This is the lower half of a pendulum's ball-shaped bob, which carries the magnet that a coil in the base pushes against.

Heights count from the seam, downward.
- The deck lies 14.2 mm below the seam, and the swing axis 93.8 above it. The bob must keep at least 2 mm off the deck throughout the swing.
- Magnet: disc, 15 x 5 mm, lying flat and centred, as close to the deck as possible.
- Upper half: 32.5 across at the seam, with a lip Ø30.3 that reaches 1.2 below it.
- It is glued shut, and nobody should be able to get the magnet out.
- Metallic green, to match the upper half. 100,000 a year.

A full half-ball would reach 16.25 mm down, and the deck is at 14.2. So the ball is cut flat at 11.5, which leaves 2.7 mm at rest. The flat's edge lies a little farther from the swing axis than its middle: √(105.3² + 11.5²) = 105.9 mm, which would leave 2.1. Rounding the edge to 2 mm gains a little more.

The flat also suits the magnet. It lies on a 1.5 mm floor, so its face is 4.2 above the deck. A pocket 15.2 across and 0.8 deep centres it while the glue sets.

Inside the rim a recess, Ø30.5 and 1.35 deep, takes the upper half's lip with 0.1 to spare a side. The half is moulded in ABS, which can be vacuum-metallised and lacquered, and everything inside draws straight out on the core. The glued seam is all that shuts the magnet in, so its strength has to be tested.

The part in FreeCAD (millimetres):

```python
"""Bob bottom."""

from math import sqrt

import FreeCAD as App
import Part
from FreeCAD import Vector

GLUE = 0.15
PLAY = 0.2
BOB_D = 32.5
BOB_FLAT = 11.5
BOB_EDGE_R = 2
SKIN = 1.5
RIM_T = 1
LAP_H = 1.2
POCKET_H = 0.8
DRIVE_MAGNET = (15, 5)


def magnet_floor(d, height, magnet):
    """How far from a ball's centre its magnet lies."""
    return min(height - SKIN, sqrt((d / 2 - SKIN) ** 2 - (magnet[0] / 2 + PLAY) ** 2))


def on_ball(r, z):
    """The point of a ball's outline at a height."""
    return Vector(sqrt(r**2 - z**2), 0, z)


def ball_cap(d, height, magnet):
    """The half that closes a ball, flat where it is lower than its radius, with a pocket for its magnet."""
    r = d / 2
    inner_r = r - SKIN
    floor = magnet_floor(d, height, magnet)
    pocket_r = (magnet[0] + PLAY) / 2
    ledge = floor - POCKET_H
    lap = LAP_H + GLUE
    pocket = Part.makePolygon([
        Vector(0, 0, floor),
        Vector(pocket_r, 0, floor),
        Vector(pocket_r, 0, ledge),
        on_ball(inner_r, ledge),
    ])
    inside = Part.Arc(on_ball(inner_r, ledge), on_ball(inner_r, (ledge + lap) / 2), on_ball(inner_r, lap))
    rim = Part.makePolygon([
        on_ball(inner_r, lap),
        Vector(r - RIM_T, 0, lap),
        Vector(r - RIM_T, 0, 0),
        Vector(r, 0, 0),
    ])
    outside = Part.Arc(Vector(r, 0, 0), on_ball(r, height / 2), on_ball(r, height))
    top = Part.makePolygon([on_ball(r, height), Vector(0, 0, height), Vector(0, 0, floor)])
    outline = Part.Wire(pocket.Edges + [inside.toShape()] + rim.Edges + [outside.toShape()] + top.Edges)
    return Part.Face(outline).revolve(Vector(0, 0, 0), Vector(0, 0, 1), 360)


cap = ball_cap(BOB_D, BOB_FLAT, DRIVE_MAGNET)
top_face = max(cap.Faces, key=lambda face: face.CenterOfMass.z)
result = cap.makeFillet(BOB_EDGE_R, top_face.Edges)
Part.show(result)
```
